Inside the thin steel cup of a strain wave gear, something must take the six M4 screws (class 12.9, on a 21 mm circle) that pull the cup's floor against a robot joint's output hub. Measured from the floor's inner face, the floor is 3 mm thick with a 13 mm bore and a 29 mm boss, a 2.5 mm disc with a 13.4 mm bore follows, then the hub with a 13 mm recess 3.5 mm deep; the screws reach 4.5 mm past the inner face the other way, where the room is 41 mm across and 13.5 mm deep. The part also centres the cup on the hub and holds the 8.98 mm end of a wire tube; the joint peaks at 54 N m, and 300 are needed a year.

The screws can pull 7 kN each on only 4.5 mm of thread. Taking 60% of the thread's cylinder, that shears it at 7,000 / (π × 4 × 4.5 × 0.6) = 206 MPa. This is about where 6061 aluminium would strip, but well within C45, so it is turned from steel bar and blackened.

The flange is 29 mm across, to match the cup's boss, and 5 mm thick, so the screw tips end inside it. The threads go right through, which makes them easy to tap.

A 12.98 mm spigot, 8.5 mm long, runs through the cup and the disc and 3 mm into the hub. It centres the gear directly on the hub, and the loosely bored disc between them has no say. The 9 mm bore takes the wire tube's end for bonding, and still leaves the spigot a 2 mm wall.

The model, in build123d:

```python
"""Small cup clamp. z = 0 is the front of the joint's output bearing: the cup floor's inner face lies at z = -15.5, and the spigot points to +z, into the hub."""

import math
from types import SimpleNamespace as Sizes
from build123d import *

CLOSE = 0.02  # play of a pilot that centres a gear or an encoder
LEAD = 0.5  # lead-in chamfer
TURN_GAP = 0.5  # between faces that turn against each other
BEARING_LIP = 2
BRAKE_EAR = 2
RING_T = 3
READER_T = 2.5
READ_GAP = 0.5
BOARD_T = 1.6
BOARD_ROOM = 12
GUARD_T = 3
CUP_PILOT = 3


def drive_size(**given):
    """A joint size, with the stations of its parts along the axis."""
    s = Sizes(**given)
    s.top = s.retainer + s.band
    s.spokes = s.count
    s.collar = s.retainer + math.ceil(s.retainer_m + TURN_GAP)
    s.radial_z = (s.collar + s.top) / 2
    s.cup_z = -s.roller[2] - s.disc
    s.spline_z = s.cup_z - s.cup
    s.seal_z = s.spline_z + 1
    s.shield_z = s.spline_z - s.spline_w
    s.motor_z = s.shield_z - s.shield
    s.stack_z = s.motor_z - 1 - s.winding
    s.stack_end = s.stack_z - s.stack
    s.floor = s.stack_end - s.winding - s.winding_gap
    s.abutment = s.floor - BEARING_LIP
    s.rear = s.abutment - s.ball[2]
    s.board_z = s.rear - BRAKE_EAR - s.post
    s.ring_z = s.board_z + READER_T + READ_GAP
    s.shaft_end = s.ring_z + RING_T + TURN_GAP
    s.guard_z = s.board_z - BOARD_T - BOARD_ROOM
    s.tube_end = s.guard_z - GUARD_T
    s.clamp_z = s.cup_z - s.boss[2] - s.clamp
    s.pilot_z = CUP_PILOT - s.roller[2]
    s.motor_plug_r = (s.brake + s.pole) / 2 + 1
    s.brake_plug_r = s.brake / 2 + 7
    return s


SMALL = drive_size(
    name="Small", od=76, retainer=5, band=14, count=6,
    roller=(40, 65, 10), seal=(48, 58, 4), inner_seal=(10, 17, 3), retainer_m=2.5, retainer_count=12, retainer_pcd=70.5, retainer_screw=10,
    hub=62, pocket=31, hub_floor=6, radial_m=3, radial_screw=12, face_m=None, disc=2.5,
    gear=17, ratio=100, series="standard", teeth_d=43, cup=21, boss=(13, 29, 3), clamp=5, boss_m=4, boss_pcd=21, boss_screw=16,
    spline=60, spline_w=6.5, spline_m=2.5, spline_pcd=55, spline_count=6, spline_screw=16, shield=4,
    stator=50, stack=14, gap_d=35, rotor=26, rim=1.5, winding=4, winding_gap=1, ball=(15, 24, 5), shaft=(11, 14), tube=10, tube_bore=7, tail=(9, 14, 3),
    brake=40, brake_l=12, post=18, post_m=2.5, post_pcd=52,
    rings=(34, 22), board=70, inlet_r=30.5, outlet_r=26, core=2.2, lead=1.3, pole=4.5, plugs=5, sleeve=15,
    torque=0.42, amps=4.4, hold=0.4, gear_rated=24, rated=29, peak=54, speed=225,
    grams=Sizes(roller=(90, 70), gear=(68, 35, 47), motor=(69, 43, 49), brake=(70, 13)))
DOWN = (Align.CENTER, Align.CENTER, Align.MAX)


def outline(*corners, plane=Plane.XY):
    """A face through corners (u, v). A third value chamfers the corner or, if negative, rounds it; "arc" marks the middle of an arc."""
    points, marks = [Vector(c[0], c[1]) for c in corners], []
    for k, (corner, p) in enumerate(zip(corners, points)):
        size = corner[2] if len(corner) > 2 else 0
        if size == "arc" or not size:
            marks.append((p, size == "arc"))
            continue
        a, b = (points[k - 1] - p).normalized(), (points[(k + 1) % len(points)] - p).normalized()
        half = math.acos(a.dot(b)) / 2
        leg = size if size > 0 else -size / math.tan(half)
        middle = [(p - (a + b).normalized() * size * (1 / math.sin(half) - 1), True)] if size < 0 else []
        marks += [(p + a * leg, False), *middle, (p + b * leg, False)]
    edges = []
    for k, (p, middle) in enumerate(marks):
        q, bent = marks[(k + 1) % len(marks)]
        if not middle:
            edges.append(Edge.make_three_point_arc(p, q, marks[(k + 2) % len(marks)][0]) if bent else Edge.make_line(p, q))
    return plane * Face(Wire(edges))


def half(*corners):
    """Half the section of a round piece, from corners (diameter, z)."""
    return outline(*[(c[0] / 2, *c[1:]) for c in corners], plane=Plane.XZ)


def circle_of(pcd, count, z=0, start=0, under=False):
    """Places on a bolt circle, looking up, or down if under."""
    return [Rot(0, 0, start + 360 * k / count) * Pos(pcd / 2, 0, z) * Rot(180 * under, 0, 0) for k in range(count)]


def drill(places, d, depth):
    with Locations(*places):
        Cylinder(d / 2, depth, align=DOWN, mode=Mode.SUBTRACT)


s = SMALL

face, spigot = s.cup_z - s.boss[2], s.boss[0] - CLOSE
with BuildPart() as clamp:
    revolve(half((s.tail[0], s.clamp_z, 0.2), (s.boss[1], s.clamp_z, LEAD), (s.boss[1], face, LEAD), (spigot, face), (spigot, s.pilot_z, 0.3), (s.tail[0], s.pilot_z)), Axis.Z)
    drill(circle_of(s.boss_pcd, s.count, face), s.boss_m, s.clamp)

result = clamp.part
```
